Both drive wheels of a 63 kg cleaning robot hang on trailing arms, and one bar is their common pivot; it must also keep the two arms in line and resist one wheel dropping alone. From the machine's centre line, the arms sit at 118 mm on each side. They are 30 wide, bored 12, with an upright 5 mm pin hole through arm and bar. Four polymer bushes of 12 mm bore carry the bar in brackets whose outermost faces are 137.5 out. Each wheel's axle is 132 from the pivot. In the worst case one tyre hangs free and the bar carries its 198 N across to the other arm. Splash water reaches it. Yearly need: 2,500.

The bar works in torsion, so the pin holes decide the material. One free wheel gives 198 N × 132 mm = 26 N m. In a 12 mm bar with a 5 mm cross hole the torsional modulus falls from 339 to about 219 mm³, so the stress is about 119 MPa. C45 takes that with room to spare.

I start from bright bar, which already has the size and surface for the bushes. It is sawn, faced to 280 mm and chamfered 1 mm at both ends, so that it enters the bushes without shaving them. It then stands 2.5 mm out of each bracket. Both 5 mm holes are drilled in one jig, because any angle between them would set one wheel higher than the other. Zinc plating keeps off the rust.

The model, in CadQuery:

```python
"""Pivot bar. Pinned in both arms, it lines the wheels up and is their anti-roll bar: about 40 N per mm of height between the wheels.
Drawn on end: z runs across the machine from its centre line, and x points up."""

import cadquery as cq

ARM_X = 118
BAR_D = 12
BAR_HALF = 140
BAR_PIN_D = 5


def both(half):
    return -half, half


bar = cq.Workplane("XY").circle(BAR_D / 2).extrude(BAR_HALF, both=True)
bar = bar.edges("%CIRCLE and (>Z or <Z)").chamfer(1)
holes = (
    cq.Workplane("YZ")
    .pushPoints([(0, z) for z in both(ARM_X)])
    .circle(BAR_PIN_D / 2)
    .extrude(BAR_D, both=True)
)

result = bar.cut(holes)
```
